To cut square, a shear's operator slides the sheet, up to 106 kg, along a fence on the left-hand support arm; this part is that fence. Distances run forward from the cutting edge and up or down from sheet level, in mm: the arm's outboard face ends at 1120 and has six M6 threads, 12 down, from 457.5 to 1032.5 at 115 pitch; 20 down, an M8 screw at 225 passes through to draw the arm outboard, against two M10 studs at 105 and 345 that push on the fence's outer face. The deck is 30 down and the bed plate begins at 41; above, the hold-down has a notch from 3 inboard to 15 outboard of the arm's face, 23 up, which drops by up to 5.5 at each cut. The shop builds 60 machines a year, with one of these in each.

A straight bar is all the sheet needs to follow, so the fence is sawn from bright S235 flat bar, 45 x 12 x 1078 mm, then drilled, countersunk and painted. Bright bar is smooth and even in thickness as bought, though it may be bowed by a millimetre or more over this length. The screws and studs hold it against the much stiffer arm, so it lies as straight as the arm's face, and its running face needs no milling.

**Height.** It stands 17 mm above sheet level, well over a 3 mm sheet. More won't fit: the hold-down's notch leaves 6 mm above it, and only 0.5 mm once the hold-down has dropped. The lower edge clears the deck by 2 mm.

**Thickness.** At 12 mm it keeps 3 mm to each side of the notch, and sinks the M6 heads fully into the outer face, away from the sheet.

**Length.** It runs along the whole arm and ends 1 mm before the bed plate, so that even a short piece is guided to within 42 mm of the cutting edge.

A 9 mm hole lets the M8 draw screw pass into the arm, while the two studs bear on the plain outer face.

The part in CadQuery (millimetres):

```python
"""Left fence.

x = 0 is the arm's outboard face, and outboard is -x; y = 0 is the cutting edge, and forward is -y;
z = 0 is the floor, and sheet level is z = 920.
"""

import cadquery as cq


def spaced(count, pitch):
    return [(k - (count - 1) / 2) * pitch for k in range(count)]


CLEAR = {6: 6.6, 8: 9}
BED_Y = -41
ARM_TIP = -1120
ARM_END = BED_Y - 1
FENCE_T = 12
FENCE_Z = (892, 937)
FENCE_HOLES = [(908, y - 745) for y in spaced(6, 115)]  # (z, y)
DRAW_SCREW = (900, -225)  # it pulls the squaring arm against the two screws that push

result = (
    cq.Workplane(origin=(-FENCE_T, ARM_TIP, FENCE_Z[0]))
    .box(FENCE_T, ARM_END - ARM_TIP, FENCE_Z[1] - FENCE_Z[0], centered=False)
    .copyWorkplane(cq.Workplane("ZY", origin=(-FENCE_T, 0, 0)))
    # Clearance holes for ISO 10642 screws
    .pushPoints(FENCE_HOLES)
    .cskHole(CLEAR[6], 2 * 1.12 * 6, 90)
    .pushPoints([DRAW_SCREW])
    .hole(CLEAR[8])
)
```
